In the gearbox of a robot vacuum's drive wheel, one gear piece passes the motion from the first reduction to the wheel's own gear. Design that piece.

It turns on a fixed steel pin, 2.0 mm in diameter. Take z along the pin. Housing faces stand at z -0.2 and 8.4, and its wall is 14.5 from the pin. The driver is an acetal pinion: 12 teeth, module 0.6, 20°, profile shift +0.3, centre distance 16.8, from z -0.5 to 4. The driven gear is acetal too: 54 teeth, shift -0.3, centre distance 19.8, from z 4 to 8. Allow 0.14 mm of backlash in each mesh.

The 54-tooth gear needs 0.3 N m in steady running and 0.6 N m for short stalls, at 82 rpm. The box is closed and greased for life. Two go in each cleaner: 100,000 a year.

The centre distances settle the teeth: 2 x 16.8 / 0.6 − 12 = 44 on the input side and 2 x 19.8 / 0.6 − 54 = 12 on the output side. A shift of +0.3 keeps the 12-tooth pinion from being undercut; the 44-tooth wheel takes -0.3 to match its driver.

Both neighbours are acetal, so I mould this one in nylon 6, because unlike plastics wear less on each other. Wheel and pinion are one piece, so no joint carries the torque. The wheel is 3.5 mm wide and the pinion fills z 3.5 to 8.

The pinion's teeth carry 0.3 / 0.0162 = 18.5 N over 4 mm, about 26 MPa at the root. A stall doubles that, close to what damp nylon bears, so stalls must stay short. That sum takes rounded roots: in sharp corners the stress would peak well above it, and there nylon cracks first. So the pinion's roots have a radius of 0.2 mm; the driven gear's tips, which stay 0.18 mm off the root circle, still clear it. The wheel's teeth carry only 18.5 x 3.6 / 13.2 = 5 N, and their roots stay sharp.

The wheel is cored from its free side to a 1.6 mm web. Rim and hub are about 1.7 mm, so it shrinks evenly and stays round. The 2.2 mm bore runs freely on the pin.

The model, in CadQuery:

```python
"""Second cluster."""

import math
import cadquery as cq

THIN = 1.6
MODULE, SHIFT, BACKLASH = 0.6, 0.3, 0.14
PINION_T = 12
CLUSTER_T = 44
FACE, LEVEL = 3.5, 4  # tooth width, and the step from stage to stage
CLUSTER_RIM_R = 10.6
PIN_BORE = 2.2
TOOTH_ROOT = 0.2  # inside radius at the roots of the pinion's teeth


def polar(r, angle):
    return r * math.cos(math.radians(angle)), r * math.sin(math.radians(angle))


def teeth(count, module=MODULE, shift=0, z=0):
    """Spur gear outline with a tooth on +x; each flank is an arc on its involute."""
    pitch_r = module * count / 2
    base_r = pitch_r * math.cos(math.radians(20))
    root_r = pitch_r - (1.25 - shift) * module
    tip_r = pitch_r + (0.95 + shift) * module
    mid_r = (root_r + tip_r) / 2
    thickness = module * (math.pi / 2 + 2 * shift * math.tan(math.radians(20))) - BACKLASH / 2

    def involute(r):
        a = math.acos(min(base_r / r, 1))
        return math.tan(a) - a

    def flank(r, k, side):
        half = math.degrees(thickness / (2 * pitch_r) + involute(pitch_r) - involute(r))
        return polar(r, 360 * k / count + side * half)

    outline = cq.Workplane("XY", origin=(0, 0, z)).moveTo(*flank(root_r, 0, -1))
    for k in range(count):
        if k:
            outline = outline.lineTo(*flank(root_r, k, -1))
        outline = (
            outline.threePointArc(flank(mid_r, k, -1), flank(tip_r, k, -1))
            .lineTo(*flank(tip_r, k, 1))
            .threePointArc(flank(mid_r, k, 1), flank(root_r, k, 1))
        )
    return outline.close()


def wheel_blank(outline, rim_r, hub_r, width):
    """A toothed rim on a web, cored from the side away from its pinion."""
    core = (
        cq.Workplane("XZ")
        .polyline([(hub_r, 0), (rim_r, 0), (rim_r - 0.1, width - THIN), (hub_r + 0.1, width - THIN)])
        .close()
        .revolve(360, (0, 0, 0), (0, 1, 0))
    )
    return outline.extrude(width).cut(core)


def cluster(small, shift):
    wheel = wheel_blank(teeth(CLUSTER_T, MODULE, -SHIFT), CLUSTER_RIM_R, 2.8, FACE)
    pitch_r = MODULE * small / 2
    pinion = (
        teeth(small, MODULE, shift, z=FACE)
        .extrude(2 * LEVEL - FACE)
        .edges("|Z")
        .filter(lambda e: math.hypot(e.Center().x, e.Center().y) < pitch_r)
        .fillet(TOOTH_ROOT)
    )
    return (
        wheel.union(pinion)
        .faces(">Z")
        .workplane(origin=(0, 0, 2 * LEVEL))
        .hole(PIN_BORE)
    )


result = cluster(PINION_T, SHIFT)
```
